The forearm of our arm ends in a turning disc, and the wrist's servo module has to hang on it, crosswise. You are asked for the link between them, 12 a year.

From the disc's face: the disc is 46 across, with eight M3 threads on a 38 mm circle. Two 3 mm spring pins on that circle, opposite each other and 22.5 degrees from a thread, stand 3 proud. The wrist's axis lies 27 ahead. Its module is 42 square, so its near side is 21 from that axis.

The module brings two flat ears, one at each end, with inner faces 72 apart. Each has three M3 clearance holes at 0 and ±12 across, 3 ahead of the disc's face. The ears are fitted from the sides after the link is on the disc.

The disc turns with up to 40 N m. The wrist and its 3 kg load bend the joint with about 5 N m. Outdoor use.

Between disc and module there are 27 - 21 = 6 mm, and the link may use all of it. So it is a flat 6 mm plate, 72 long to fit between the ears and 50 wide to cover the disc. It is cut by laser from 6061-T6, then drilled, tapped and anodised.

The module lies flat against the plate, so no screw head may stand up. The eight M3 screws to the disc are countersunk. The two spring pins take the torque: 40 / (2 × 0.019) = 1.05 kN each, in close holes of 3.02.

The ears screw into the plate's ends, three M3 threads in each, at half thickness. That leaves 1.5 mm of metal above and below. The 40 N m pushes each ear sideways with 40 / 0.072 = 556 N, or 185 N a screw. The 5 N m of bending, shared by two ears with screws 24 apart, puts about 100 N on an outer screw.

The end threads are 8 deep, and their drill points stop about 4 mm short of the nearest countersink.

The model, in build123d:

```python
"""Wrist seat."""

import math
from dataclasses import dataclass, replace
from build123d import *

PLATE_T, SEAT_T = 3, 6
SMALL_PIN = (3, 10)
WRIST_SEAT_WIDTH = 50
WRIST_EAR_SCREWS = (-12, 0, 12)
GAP = 6
RING_SCREWS = 8
CAP_DEPTH = GAP + PLATE_T
GEAR_MODULE = 0.3
PINION_TEETH = 13


@dataclass(frozen=True)
class Module:
    """One size of servo module: z is its axis, the output disc's face is z = 0, and the case lies below."""
    size: str
    side: float
    length: float
    wall: float
    corner: float  # the four case screws, from the axis in x and y
    hub: float  # crossed roller bearing: bore, outside, rollers' circle
    bore: float
    track: float
    disc_d: float
    circle: float  # the ring of screws on the disc
    neck: float  # the disc, where it passes the cap
    cap_bore: float
    carrier_screws: tuple  # size, count, circle
    peg_circle: float
    drive_pins: tuple  # diameter, count, circle
    ring_pin: float
    eccentric: float
    cam: float
    journal: tuple  # the eccentric shaft's front end: diameter, depth
    bearing: tuple  # its rear bearing
    room: float  # round the gears
    lobes: int
    teeth: int
    motor_d: float
    motor_pilot: float
    motor_screw: float
    motor_screw_y: float
    post_x: float  # the servo board's stand-offs
    tail: float  # room behind the motor

    @property
    def centres(self):
        return GEAR_MODULE * (PINION_TEETH + self.teeth) / 2

    @property
    def large(self):
        return self.size == "54"

    @property
    def shoulder(self):
        """The radius to which disc and carrier bear on the inner ring."""
        return min(self.neck / 2, self.track / 2 - 0.45)

    @property
    def span(self):
        """Between the two side plates of a pitch joint."""
        return self.length + GAP

    @property
    def corners(self):
        return grid(2 * self.corner, 2 * self.corner)


LONG = Module("54", 54, 126, 2, 22.5, hub=34, bore=50, track=41.7, disc_d=46, circle=38, neck=42.4, cap_bore=44, carrier_screws=(4, 6, 23), peg_circle=28,
              drive_pins=(5, 8, 33), ring_pin=0.9, eccentric=0.18, cam=20, journal=(11, 9), bearing=(12, 21, 5), room=43, lobes=87, teeth=75,
              motor_d=30, motor_pilot=10, motor_screw=3, motor_screw_y=10, post_x=19, tail=14)  # waist and shoulder, 502:1
SHORT = replace(LONG, length=108)  # elbow and forearm roll, 502:1
SMALL = Module("42", 42, 84, 2.5, 17, hub=20, bore=36, track=27.3, disc_d=35, circle=28, neck=24, cap_bore=30, carrier_screws=(3, 3, 12), peg_circle=12,
               drive_pins=(3, 6, 19), ring_pin=0.7, eccentric=0.14, cam=10, journal=(5, 15.5), bearing=(6, 12, 4), room=38, lobes=79, teeth=50,
               motor_d=22, motor_pilot=7, motor_screw=2, motor_screw_y=8, post_x=13, tail=12)  # wrist, 304:1
PITCH = {2: 0.4, 2.5: 0.45, 3: 0.5, 4: 0.7, 5: 0.8, 6: 1, 8: 1.25}
TAP_DRILL = {2: 1.6, 2.5: 2.05, 3: 2.5, 4: 3.3, 5: 4.2, 6: 5, 8: 6.8}
CLEAR = {2: 2.4, 2.5: 2.9, 3: 3.4, 4: 4.5, 5: 5.5, 6: 6.6, 8: 9}
SUNK_HEAD = {3: (6.72, 1.86, 2), 4: (8.96, 2.48, 2.5)}
HOLE_OVER = 0.02  # a hole for a spring pin or a peg is so much over its size
X = Vector(1, 0, 0)
Z = Vector(0, 0, 1)
ABOVE, BELOW = (Align.CENTER, Align.CENTER, Align.MIN), (Align.CENTER, Align.CENTER, Align.MAX)
SIDES = (-1, 1)


def grid(dx, dy):
    return [(i * dx / 2, j * dy / 2) for i in SIDES for j in SIDES]


def ring(count, d, start=0):
    turns = [math.radians(start + 360 * k / count) for k in range(count)]
    return [(d / 2 * math.cos(t), d / 2 * math.sin(t)) for t in turns]


def level(points, z, frame=Location()):
    return [(frame * Pos(x, y, z)).position for x, y in points]


def facing(point, out):
    return Plane(origin=point, z_dir=out).location


def holes(points, out, d, depth):
    """Plain holes into the face that looks along out."""
    with Locations(*[facing(p, out) for p in points]):
        Cylinder(d / 2, depth, align=BELOW, mode=Mode.SUBTRACT)


def tapped(points, out, size, depth):
    """Blind threads, with the tap drill two pitches deeper and its point."""
    holes(points, out, size, depth)
    blind(points, out, TAP_DRILL[size], depth + 2 * PITCH[size])


def countersunk(points, out, size, depth):
    r = SUNK_HEAD[size][0] / 2
    holes(points, out, CLEAR[size], depth)
    with Locations(*[facing(p, -out) for p in points]):
        Cone(r, 0, r, align=ABOVE, mode=Mode.SUBTRACT)


def blind(points, out, d, depth):
    """Drilled holes, with the drill's point."""
    holes(points, out, d, depth)
    with Locations(*[facing(Vector(p) - out * depth, -out) for p in points]):
        Cone(d / 2, 0, 0.3 * d, align=ABOVE, mode=Mode.SUBTRACT)


def ring_pins(m, turn=0):
    """Between the screws of the large discs; friction alone holds on the small ones."""
    return ring(2 * m.large, m.circle, turn + 180 / RING_SCREWS)


def pin_holes(points, pin, t, z=None):
    """For spring pins, through a plate t thick."""
    if points:
        holes(level(points, t if z is None else z), Z, pin[0] + HOLE_OVER, t)


WRIST_SEAT_LENGTH = SMALL.span - 2 * CAP_DEPTH

with BuildPart() as seat:
    Box(WRIST_SEAT_LENGTH, WRIST_SEAT_WIDTH, SEAT_T, align=ABOVE)
    countersunk(level(ring(RING_SCREWS, SHORT.circle), SEAT_T), Z, 3, SEAT_T)
    pin_holes(ring_pins(SHORT), SMALL_PIN, SEAT_T)
    for side in SIDES:
        tapped([(side * WRIST_SEAT_LENGTH / 2, y, SEAT_T / 2) for y in WRIST_EAR_SCREWS], X * side, 3, 8)

result = seat.part
```
